The tilting cradle of a welding positioner turns on two pivots. This is the pivot on the side of the tilt gear. Distances run outward from the cradle's end face.
- The end plate has a 20 mm locating hole, 8 mm deep, and three M6 threads on a 22 mm radius.
- The tilt gear is half a wheel. It lies on the same face and must be centred by this part: its half bore is 62 mm across, from 0 to 31 mm.
- A bronze bush carries the pivot from 46.5 to 58.5 mm. Its bore is 24.95 mm as fitted.
- An end disc with a 9 mm hole for an M8 screw must sit at 58.9 mm, to leave 0.4 mm of end play.
- Radial load at the bush: up to 970 N in work, and about 2.6 kN when the crank is forced against the tilt's stop; slow turning through 93 degrees.
- 1,500 a year.

Three fits share one axis here, so the part is turned from C45 with journal and flange in one chucking. The pilot is then cut with the part held on its journal.

The pilot is 19.96 mm and 5 mm long, for the 20 mm hole. The flange is 61.92 mm across and 6 mm thick, so its rim centres the gear, which is pushed up against it while the gear's own screws are tightened. Three countersunk M6 screws hold it; their heads sink in and stay clear inside the gear's bore.

The journal is 24.85 mm, which gives 0.1 mm of running play. The bush's middle is 46.5 mm from the flange, so 970 N makes 45 N m and 30 MPa at the journal's root, low for C45. A hand's full force on the crank, against the stop, puts 125 N m on the gear, or 2.1 kN at its 60 mm pitch radius. With the teeth's separating force, the stop's push and the weight, the bush bears up to 2.6 kN: 121 N m and 80 MPa, still low.

The end face stands at 58.9 mm and has an M8 thread 18 mm deep for the disc's screw. The steel is blackened.

The part in CadQuery (millimetres):

```python
"""Long trunnion."""

from math import radians, tan
import cadquery as cq

LEAD_IN = 0.5
SLIP = 0.04  # off the pilot's diameter and the flange's radius
PITCH = {3: 0.5, 4: 0.7, 5: 0.8, 6: 1, 8: 1.25}
CLEAR = {3: 3.4, 4: 4.5, 5: 5.5, 6: 6.6, 8: 9}
SUNK_HEAD = 2.24  # ISO 10642, times d
DRILL_POINT = 140
SPAN = 300  # between the side plates
PLATE_T = 4
BOSS_T = 8
JOURNAL, JOURNAL_PLAY = 25, 0.15  # the bush closes by 0.05 as it is pressed in
BUSH_PROUD = 0.5
CRADLE_PLAY = 0.4
DISC_X = SPAN / 2 + PLATE_T + BOSS_T + BUSH_PROUD + CRADLE_PLAY
TRUNNION_D, TRUNNION_T, TRUNNION_PILOT, TRUNNION_PILOT_L, TRUNNION_SCREW_R, TRUNNION_TAP = 62, 6, 20, 5, 22, 18
CRADLE_X0 = -104


def drill_depth(d, depth):
    """Full-diameter depth of the core hole under a blind thread."""
    return depth + 1.6 * PITCH[d]


def tapped(d, depth, point=DRILL_POINT):
    """The room of a blind tapped hole, from z = 0 down."""
    core, end = (d - PITCH[d]) / 2, -drill_depth(d, depth)
    return (
        cq.Workplane("XZ")
        .polyline([(0, 0), (d / 2, 0), (d / 2, -depth), (core, -depth), (core, end), (0, end - core / tan(radians(point / 2)))])
        .close()
        .revolve(360, (0, 0, 0), (0, 1, 0))
    )


length = DISC_X + CRADLE_X0

pilot, journal = (TRUNNION_PILOT - SLIP) / 2, (JOURNAL - JOURNAL_PLAY) / 2

spigot = cq.Workplane("XY").circle(pilot).extrude(-TRUNNION_PILOT_L).faces("<Z").edges().chamfer(LEAD_IN)
flange = cq.Workplane("XY").circle(TRUNNION_D / 2 - SLIP).extrude(TRUNNION_T).edges("%CIRCLE").chamfer(LEAD_IN)
shaft = (
    cq.Workplane("XY", origin=(0, 0, TRUNNION_T))
    .circle(journal)
    .extrude(length - TRUNNION_T)
    .faces(">Z")
    .edges()
    .chamfer(1)
    .union(flange)
    .union(spigot)
    .cut(tapped(8, TRUNNION_TAP).translate((0, 0, length)))
)

result = (
    shaft.copyWorkplane(cq.Workplane("XY", origin=(0, 0, TRUNNION_T)))
    .polarArray(TRUNNION_SCREW_R, 0, 360, 3)
    .cskHole(CLEAR[6], SUNK_HEAD * 6, 90)
)
```
